Two 4 mm motor leads enter a robot's wrist through a fixed hollow pin with a Ø22 bore, while the wrist turns 125° each way round it. Provide a liner that turns with the wrist, so that the leads touch no metal, and that also drives a small cable drum outside. Heights are from the wrist's middle plane. The wrist has a Ø38.5 opening with two Ø6 notches, centred 17.8 mm either side of the axis and square to the tool direction, with floors at 25.5 mm. The outer ring of a 30 × 42 mm bearing covers them from 29.5 mm. The pin ends at 50 mm. The drum needs a Ø20 end at 55 mm and a slot for its 4 mm key, 6.8° anticlockwise from the tool direction as seen from outside. The load is only the leads' drag; 300 a year.

Since the leads' drag is the only load, the liner can be thin nylon. Sintering makes flange, lugs and key slot in one piece without a tool, which suits 300 a year, and PA12 is kind to cable jackets.

The tube is Ø20 with a Ø17 bore. That leaves 1 mm all round inside the fixed pin, and ample room for two 4 mm leads. The inner mouth is rounded 1.5 mm where the leads turn into the wrist.

A Ø38 flange, 3 mm thick, hangs in the opening. Two Ø5.5 lugs stand in the notches and turn the tube with the wrist. Their outer parts reach 29.25 mm, so the bearing's outer ring keeps them in with 0.25 mm of play and no screw is needed. Further in, flange and lugs stop at 28.5 mm, clear of the bearing's seal and inner ring.

At the far end a slot 4.5 mm wide and 4 mm deep drives the drum.

The part in CadQuery (millimetres):

```python
"""J5 cable tube. The wrist's middle plane is z = 0. The bearing's outer ring keeps its lugs in their notches."""

import math
import cadquery as cq

LEAD = 0.5  # lead-in chamfers

J5_TRUNNION_OD, J5_TRUNNION_B = 42, 7  # the trunnion's thin section bearing
FLOAT = 0.5  # between the sliding ring of a trunnion's bearing and its shoulder
LEAD_D = 4

WRIST_HALF = 36
J5_OPENING, J5_TUBE_SEAT, J5_TUBE_LUG, J5_TUBE_LUGS = J5_TRUNNION_OD - 3.5, 25.5, 6, [(0, 17.8), (0, -17.8)]  # two notches under the bearing drive J5's cable tube

PRINT_PLAY = 0.5
DRUM_D = 48
DRUM_WRAP = 135
LEAD_BEND = 3 * LEAD_D
WOUND_R = (DRUM_D + LEAD_D) / 2  # of the leads' middle, on the drum
J5_TUBE_D, J5_TUBE_BORE, J5_TUBE_TOP, J5_TUBE_KEY = 20, 17, 55, 4
J5_TUBE_ROUND = 1.5  # at the bore's mouth
DRUM_RUN = 11  # in the drum the leads run straight to here, and then curve out on to its rim
DRUM_SIDE = math.sqrt((WOUND_R - LEAD_BEND) ** 2 - DRUM_RUN ** 2)
DRUM_MOUTH = math.degrees(math.atan2(DRUM_SIDE, DRUM_RUN))
DRUM_TURN = 90 - DRUM_WRAP - DRUM_MOUTH

bearing, flange = WRIST_HALF - (J5_TRUNNION_B - FLOAT), (J5_OPENING - PRINT_PLAY) / 2

# lugs, cut back above the flange to clear the opening
lugs = (
    cq.Workplane("XY", origin=(0, 0, J5_TUBE_SEAT))
    .pushPoints(J5_TUBE_LUGS)
    .circle((J5_TUBE_LUG - PRINT_PLAY) / 2)
    .extrude(bearing - PRINT_PLAY / 2 - J5_TUBE_SEAT)
    .cut(cq.Workplane("XY", origin=(0, 0, bearing - 1)).circle(J5_OPENING / 2).extrude(1))
)

# flange and tube
bore_r, tube_r = J5_TUBE_BORE / 2, J5_TUBE_D / 2
bend = J5_TUBE_ROUND * (1 - math.sqrt(0.5))
sleeve = (
    cq.Workplane("XZ")
    .moveTo(bore_r + J5_TUBE_ROUND, J5_TUBE_SEAT)
    .lineTo(flange, J5_TUBE_SEAT)
    .lineTo(flange, bearing - 1)
    .lineTo(tube_r, bearing - 1)
    .lineTo(tube_r, J5_TUBE_TOP - LEAD)
    .lineTo(tube_r - LEAD, J5_TUBE_TOP)
    .lineTo(bore_r, J5_TUBE_TOP)
    .lineTo(bore_r, J5_TUBE_SEAT + J5_TUBE_ROUND)
    .threePointArc((bore_r + bend, J5_TUBE_SEAT + bend), (bore_r + J5_TUBE_ROUND, J5_TUBE_SEAT))
    .close()
    .revolve(360, (0, 0), (0, 1))
    .union(lugs)
)

# slot for the drum's key
key = (
    cq.Workplane("XY")
    .box(J5_TUBE_KEY + PRINT_PLAY, J5_TUBE_D / 2, 2 * J5_TUBE_KEY)
    .translate((0, J5_TUBE_D / 2, J5_TUBE_TOP))
    .rotate((0, 0, 0), (0, 0, 1), DRUM_TURN)
)

result = sleeve.cut(key)
```
